- Covers a glass vacuum chamber and carries 24 sample ports. It is lifted off by hand for every batch.
- Datum: chamber centre, x along, y across.
- Rim: 264 × 100 outside, 240 × 76 inside. A 4 mm soft seal lies on it, squeezed to 2.8 by vacuum. The lid must hold the seal and locate itself within 1.5 mm.
- Ports: two rows at y = ±21, twelve in each, 19.5 apart. Each has a 6.6 shank with an 11 mm hexagon flange above, a nut below, and an O-ring of 6.5 bore and 1.5 cord.
- Four legs, 10 in diameter with M5 studs 11 long, hang at (±116, ±58).
- Depth limit in y: 150.
- Load: 66 kPa on top.
- Methanol, acetonitrile, ethanol, water.
- 500 a year.

At 500 a year a mould this large is hard to justify, so the lid is milled from 15 mm PP plate. The faces stay as pressed, which keeps it flat.

Under vacuum the lid spans 88 mm between rim centres. At a port row only 9.9 mm of each 19.5 mm pitch is left between recesses, and bending there is about 2.6 MPa.

A 6.8 mm channel holds the seal and still reaches 4 mm down both sides of the rim. It has 1.2 mm of play, and 2 mm corners that a cutter can make. The lid is 272 × 136 mm, which covers the legs but leaves lips of only 2.8 mm at the ends.

Each port has a 6.7 mm hole and a 9 mm recess, 2 mm deep, which squeezes the O-ring 20% round the shank. The leg holes are blind. A small dimple marks port 1, since the lid fits either way round.

CAD program (CadQuery, mm):

```python
"""Lid."""

import cadquery as cq

CHAMBER_L = 264
CHAMBER_W = 100
WALL = 12
LID_L, LID_W, LID_T, LID_R, LID_EDGE = 272, 136, 15, 8, 2
CHANNEL_PLAY, CHANNEL_DEPTH, CHANNEL_R = 1.2, 6.8, 2  # the channel straddles the rim and clears its corners
LEG_X = 116
LEG_Y = 58
STUD_D = 5
STUD_PITCH = 0.8
LEG_TAP, LEG_DRILL = 12.2, 13.5
PORT_COUNT, PITCH, ROW_Y = 12, 19.5, 21
MARK_D = 3  # a dimple beside port 1 tells the lid's ends apart
SHANK_HOLE = 6.7
GLAND_D = 9
GLAND_DEPTH = 2
GLAND_LEAD = 0.3
PORTS = [((i - (PORT_COUNT - 1) / 2) * PITCH, y) for y in (-ROW_Y, ROW_Y) for i in range(PORT_COUNT)]
LEGS = [(x, y) for x in (-LEG_X, LEG_X) for y in (-LEG_Y, LEG_Y)]
INSIDE_L = CHAMBER_L - 2 * WALL
INSIDE_W = CHAMBER_W - 2 * WALL
MARK = (PORTS[0][0], -ROW_Y / 2)


def channel(grow=0):
    """Outline of the lid's channel and of the gasket in it."""
    play = CHANNEL_PLAY + grow
    return (
        cq.Workplane("XY")
        .rect(CHAMBER_L + 2 * play, CHAMBER_W + 2 * play)
        .rect(INSIDE_L - 2 * play, INSIDE_W - 2 * play)
    )


lid = (
    cq.Workplane("XY")
    .rect(LID_L, LID_W)
    .extrude(LID_T)
    .edges("|Z")
    .fillet(LID_R)
    .faces(">Z")
    .edges()
    .fillet(LID_EDGE)
)
lid = lid.cut(channel().extrude(CHANNEL_DEPTH).edges("|Z").fillet(CHANNEL_R))
lid = (
    lid.faces(">Z")
    .workplane(origin=(0, 0, 0))
    .pushPoints(PORTS)
    .cboreHole(SHANK_HOLE, GLAND_D, GLAND_DEPTH)
    .pushPoints(PORTS)
    .cskHole(SHANK_HOLE, GLAND_D + 2 * GLAND_LEAD, 90)
)
lid = lid.cut(
    cq.Workplane(obj=cq.Solid.makeCone(0, MARK_D / 2, MARK_D / 2, pnt=cq.Vector(*MARK, LID_T - MARK_D / 2)))
)
lid = lid.cut(cq.Workplane("XY").pushPoints(LEGS).circle(STUD_D / 2).extrude(LEG_TAP))
lid = lid.cut(cq.Workplane("XY").pushPoints(LEGS).circle((STUD_D - STUD_PITCH) / 2).extrude(LEG_DRILL))

result = lid
```
